Cables for a robot's last motor make a slack loop beside the wrist joint, and this cover shuts them in. Distances run from the forearm's middle plane and from the wrist's axis. The casting's milled face lies 47 mm out, with a gasket 0.8 mm thick when squeezed. The forearm's own side, which the cover has to continue flush, lies 66 mm out. It ends in a 53 mm radius about the wrist's axis and begins 247 mm behind it. The leads' clamp stands 57.2 mm out. A rating label of 120 × 36 mm must lie protected on the outside, and a zero mark 4.2 mm wide on the casting's very tip must stay visible. Expect coolant spray, chips and knocks from machine doors. 800 a year.

Flush with the forearm means the outer face lies 66 mm out and takes over its rounded edges. A 3 mm wall puts the inside at 63 mm, 5.8 mm clear of the leads' clamp.

PC-ABS stands the knocks, and injection moulding gives the curved outline and the screw wells in one shot. The rear wall has draft, and the piece draws straight off the forearm's side.

Eight M4 screws in four pairs press the long rim evenly on its gasket. Each head sits in a well of 4.6 mm radius with a 3 mm floor. The cover's rounded edge alone would leave the wells open on their outer side: the heads of the nose pair would stand 2.4 mm proud there and overhang their seats by 1.6 mm, and the other six would stand up to 0.9 mm proud, where doors and chips reach them. So each well has a collar of 6.6 mm outside radius, from the rim up to 55 mm out, which is 1.1 mm above the heads. The collars stand out from the rounded edge, and at the nose they overhang the rim by 1.8 mm, but they stay 4.1 mm inside the forearm's outline.

The label lies in a recess of 122 × 38 mm, 0.5 mm deep, which guards its edges. At the nose the rim ends 3.4 mm behind the zero mark, which therefore stays in sight; the notch there only nicks the rim, 7.3 mm wide and 0.7 mm deep. Two small studs with blind Ø3 holes stand 2 mm proud of the face, 109 mm behind the wrist's axis.

The part in CadQuery (millimetres):

```python
"""Forearm cover. The wrist's axis lies at x = 750 and z = 0, the forearm's middle plane at y = 0, and outward is -y."""

import math
import cadquery as cq

FOREARM = 750
DRAFT_ANGLE = 1.1
DRAFT = math.tan(math.radians(DRAFT_ANGLE))
COVER_WALL = 3
GASKET_SET = 0.8
NOSE = 313
NOSE_HALF = 66
FLAT_HALF = 40
BEVEL = 26
FORK_R = 53
COVER_START = 503
COVER_SEAM = 47
FOREARM_CAMBER = 9000
LABEL, COVER_STUDS, COVER_NOTCH = (590, 712, -19, 19), (641, 36), (46, 4)  # the notch in the cover's nose, at the zero mark: how far ahead of the wrist's axis it begins, and half its width at the outer face
CLEAR = {3: 3.4, 4: 4.5, 5: 5.5, 6: 6.6, 8: 9, 10: 11, 16: 18}

COVER_GRIP = COVER_WALL + GASKET_SET
COVER_SPOTS = [(x, z * way) for x, z in ((520, 50), (612, 46.5), (696, 42.5), (787, 20.5)) for way in (1, -1)]


def flank_centre():
    """Centre, in x and z, of the cambered flank on the +z side; it touches the nose and a 36 mm corner at the back."""
    x, z, r = NOSE - 45, NOSE_HALF + 0.6 - 36, 36
    gap = math.hypot(FOREARM - x, z)
    ux, uz = (FOREARM - x) / gap, -z / gap
    da, db = FOREARM_CAMBER - r, FOREARM_CAMBER - FORK_R
    along = (gap**2 + da**2 - db**2) / (2 * gap)
    across = math.sqrt(da**2 - along**2)
    return x + ux * along + uz * across, z + uz * along - ux * across


FLANK_X, FLANK_Z = flank_centre()


def forearm_skin(wall=0):
    """The near side of the forearm, from its rounded edge outward, drawn in by wall."""
    top, deep, lean = FLAT_HALF - 0.5 * wall, BEVEL + 0.5 * wall, wall + FLAT_HALF * DRAFT
    side = NOSE_HALF - wall
    mid = ((lean + deep) / 2 - 1.6, (top + side) / 2 + 1.6)

    def turned(x, z, r, inner, start, angle):
        s = math.radians(start)
        plane = cq.Plane(origin=(x, 0, z), xDir=(math.cos(s), 0, math.sin(s)), normal=(math.sin(s), 0, -math.cos(s)))
        return (
            cq.Workplane(plane)
            .moveTo(inner, top)
            .lineTo(r - lean, top)
            .threePointArc((r - mid[0], mid[1]), (r - deep, side))
            .lineTo(inner, side)
            .close()
            .revolve(angle, (0, 0, 0), (0, 1, 0))
        )

    tangent = math.degrees(math.atan2(-FLANK_Z, FOREARM - FLANK_X))
    nose = turned(FOREARM, 0, FORK_R, 0, -tangent, 2 * tangent)
    # each flank reaches 20 past the middle, so that the two overlap
    flank = turned(FLANK_X, FLANK_Z, FOREARM_CAMBER, FOREARM_CAMBER - FORK_R - 20, tangent, 2)
    return flank.union(flank.mirror("XY")).union(nose)


def past_cover_start(skin, wall):
    """What lies ahead of the long covers' drafted rear wall and outside their seam."""
    seam = COVER_SEAM + GASKET_SET - wall / 3
    start, far = COVER_START + 1.5 + wall, NOSE_HALF + 4
    block = (
        cq.Workplane("XY")
        .polyline([(start, -seam), (start + (far - seam) * DRAFT, -far), (FOREARM + 100, -far), (FOREARM + 100, -seam)])
        .close()
        .extrude(100, both=True)
    )
    return skin.intersect(block)


def cones(spots, r0, r1, low, high):
    """Cones at spots in x and z; heights run outward, along -y."""
    cone = cq.Solid.makeCone(r0, r1, high - low)
    return (
        cq.Workplane("XZ")
        .workplane(offset=low)
        .pushPoints(spots)
        .eachpoint(lambda at: cone.moved(at), useLocalCoordinates=True)
    )


WELL_DEEP, WELL_DRAFT = 170, 2
WELL_R = 4.6
COLLAR_R, COLLAR_TOP = 6.6, 55  # round each well: radius at the rim, and how far out it ends, 1.1 above the screw's head
SEAT = COVER_SEAM + COVER_GRIP


def boss(x, z, r=WELL_R + 2.2, tie=30, floor=COVER_WALL):
    """The wall round a well, tied to the cover's side."""
    if x > FOREARM:
        outward = (x - FOREARM, 0, z)
    else:
        outward = (x - FLANK_X, 0, z - math.copysign(FLANK_Z, -z))
    plane = cq.Plane(origin=(x, floor - SEAT, z), xDir=outward, normal=(0, -1, 0))
    height = WELL_DEEP + floor
    return (
        cq.Workplane(plane)
        .center(tie / 2, 0)
        .slot2D(tie + 2 * r, 2 * r)
        .extrude(height, taper=-math.degrees(math.atan(WELL_DRAFT / height)))
    )


def side_cover_outside():
    stud_x, stud_z = COVER_STUDS
    studs = [(stud_x, -stud_z), (stud_x, stud_z)]
    rim = COVER_SEAM + GASKET_SET
    x0, x1, z0, z1 = LABEL
    label = (
        cq.Workplane("XZ", origin=((x0 + x1) / 2, 0, (z0 + z1) / 2))
        .workplane(offset=NOSE_HALF - 0.5)
        .rect(x1 - x0, z1 - z0)
        .extrude(1.5)
        .edges("|Y")
        .fillet(2)
    )
    ahead, half = COVER_NOTCH
    notch = (
        cq.Workplane("ZX", origin=(FOREARM + (ahead + FORK_R) / 2, -NOSE_HALF, 0))
        .placeSketch(cq.Sketch().rect(2 * half, FORK_R - ahead).vertices().fillet(1))
        .extrude(NOSE_HALF - COVER_SEAM, taper=DRAFT_ANGLE)
    )
    return (
        past_cover_start(forearm_skin(), 0)
        # collars, which close the wells where the rounded edge would open them
        .union(cones(COVER_SPOTS, COLLAR_R, COLLAR_R - (COLLAR_TOP - rim) * DRAFT, rim, COLLAR_TOP))
        .union(cones(studs, 4.8, 4.5, NOSE_HALF - 9, NOSE_HALF + 2))
        .cut(cq.Workplane("XZ").workplane(offset=NOSE_HALF - 1).pushPoints(studs).circle(1.5).extrude(4))
        .cut(label)
        .cut(notch)
        .cut(cones(COVER_SPOTS, WELL_R, WELL_R + WELL_DRAFT, SEAT, SEAT + WELL_DEEP))
    )


outside = side_cover_outside()

hollow = past_cover_start(forearm_skin(COVER_WALL), COVER_WALL)
for x, z in COVER_SPOTS:
    hollow = hollow.cut(boss(x, z))

holes = (
    cq.Workplane("XZ")
    .workplane(offset=COVER_SEAM - 1)
    .pushPoints(COVER_SPOTS)
    .circle(CLEAR[4] / 2)
    .extrude(COVER_GRIP + 2)
)

result = outside.cut(hollow).cut(holes)
```
